At both ends of both cross members, a lug carries one end of a bumper and the foot of a tipping hoop. That makes four per robot, left and right hands, 240 a year. y counts outward from the member's centre line, z up from its underside.

- Cross member: 20 wide, 40 high, with M5 threads in its end face at y 0, z 10 and 30.
- Bumper guide: 35 high, centred at z −7, from y 10.5 to 59.5. It has M4 screws at y 19 and 51, z −19 and 5. The bumper stops against its front face. At one end of each bumper the guide is only 17 long, from y 42.5, and has just the two screws at y 51.
- Hoop pivot: an M6 screw at y 46, z −34.2.
- Hoop stop: a 5 mm slotted spring pin at y 53, z −7.1 must be free to swing 8° inward about the pivot, and no further.

Someone may lean on the bumper with 100 N, 96 mm out from the member. It gets rain, dust and knocks.

Everything here lies in one plane, so a flat plate will do, and a flat plate with plain holes can be turned over. One piece then serves all four corners.

The hoop's stop is cut straight into it: a curved slot, 5.9 wide, 28 mm from the pivot and 8° long. A hardened pin strikes its ends at every touch, on an edge of only 3 mm. That speaks for stainless 304 rather than aluminium, and it also needs no coating that would chip.

The slot is wider than the pin's name suggests. A 5 mm spring pin is held to 5 mm only in its hole; at the lug, 20 mm out from the hoop's foot, it opens to between 5.4 and 5.6 mm and would jam in 5.3. In 5.9 mm even the widest pin has 0.3 mm of play.

Loaded on edge, 3 mm is stiff. The 100 N make 9.6 N m at the member, which the two M5 screws, 20 apart, take as 480 N each across their axes.

The nose ends 0.5 mm behind the guide's front face, so the bumper meets the guide and not a steel edge. The outline reaches 11 mm below the pivot's centre and has rounded corners. Laser cutting makes holes, slot and outline in one go.

The model, in CadQuery:

```python
"""Bumper lug. Carries a guide of the bar, and the pivot and the stop slot of the hoop.

Drawn flat: y runs along the program's x, and z along its y. The cross member's centre line, y 0, lies at the program's x 295, and its underside, z 0, at the program's y 95.
"""

import math
import cadquery as cq

CLEAR = {3: 3.4, 4: 4.5, 5: 5.5, 6: 6.6}  # clearance holes, medium series
BREAK = 0.5
PROFILE = 20
FRAME_Y = 295
FRAME_LOW = 95
CROSS_TOP, FRAME_FACE = FRAME_LOW + 2 * PROFILE, FRAME_Y - PROFILE / 2
BUMPER_Y = 391
BUMPER_Z = 88
BUMPER_SIZE = 25
BUMPER_BACK = BUMPER_Y - BUMPER_SIZE / 2
BUMPER_STROKE = 24
HOOP_SWING = 8
LUG_T = 3
SLIDE_BLOCK = (20, 35, 49)
SLIDE_BLOCK_HOLES = (24, 32)
SLIDE_Y = BUMPER_BACK - BUMPER_STROKE
HOOP_FOOT = (385, 137)
HOOP_LEAN = 30
PIVOT_AT = 88
STOP_PIN_AT = (61, 7.5)
STOP_PIN_OPEN_D = 5.6  # the most to which a 5 mm slotted spring pin opens outside its hole
SIGNS = (1, -1)


def polar(centre, radius, degrees):
    return centre[0] + radius * math.cos(math.radians(degrees)), centre[1] + radius * math.sin(math.radians(degrees))


def arc_slot(centre, radius, start, end, width):
    inner, outer, middle = radius - width / 2, radius + width / 2, (start + end) / 2
    return (
        cq.Workplane("XY")
        .moveTo(*polar(centre, outer, start))
        .threePointArc(polar(centre, outer, middle), polar(centre, outer, end))
        .threePointArc(polar(polar(centre, radius, end), width / 2, end + 90), polar(centre, inner, end))
        .threePointArc(polar(centre, inner, middle), polar(centre, inner, start))
        .threePointArc(polar(polar(centre, radius, start), width / 2, start - 90), polar(centre, outer, start))
        .close()
    )


def on_hoop(s, aside=0):
    """y and z of a point s below the hoop block's top, on its axis or aside of it toward the front."""
    return polar(polar(HOOP_FOOT, -s, 90 - HOOP_LEAN), aside, -HOOP_LEAN)


PIVOT, STOP_PIN = on_hoop(PIVOT_AT), on_hoop(STOP_PIN_AT[0], -STOP_PIN_AT[1])
LUG_BOLTS = [(FRAME_Y, FRAME_LOW + k * PROFILE / 2) for k in (1, 3)]
SLIDE_BOLTS = [(SLIDE_Y + (s * SLIDE_BLOCK_HOLES[1] - SLIDE_BLOCK[2]) / 2, BUMPER_Z + k * SLIDE_BLOCK_HOLES[0] / 2) for s in SIGNS for k in SIGNS]

back, front, (y, z) = FRAME_FACE, FRAME_FACE + PROFILE, PIVOT
nose, top = SLIDE_Y - BREAK, BUMPER_Z + SLIDE_BLOCK[1] / 2 + BREAK
reach, way = math.dist(PIVOT, STOP_PIN), math.degrees(math.atan2(STOP_PIN[1] - z, STOP_PIN[0] - y))

# corners (x, y, radius)
corners = [(back, CROSS_TOP, 3), (back, FRAME_LOW, 8), (y - 10, z - 11, 10), (nose, z - 11, 10), (nose, top, 3), (front + 12, top, 10), (front, CROSS_TOP, 3)]
lug = cq.Workplane("XY").polyline([c[:2] for c in corners]).close().extrude(LUG_T / 2, both=True)
for cx, cy, radius in corners:
    lug = lug.edges(cq.selectors.NearestToPointSelector((cx, cy, 0))).fillet(radius)

for d, spots in ((CLEAR[5], LUG_BOLTS), (CLEAR[4], SLIDE_BOLTS), (6.2, [PIVOT])):
    lug = lug.cut(cq.Workplane("XY").pushPoints(spots).circle(d / 2).extrude(LUG_T, both=True))
lug = lug.cut(arc_slot(PIVOT, reach, way, way + HOOP_SWING, STOP_PIN_OPEN_D + 0.3).extrude(LUG_T, both=True))

result = lug
```
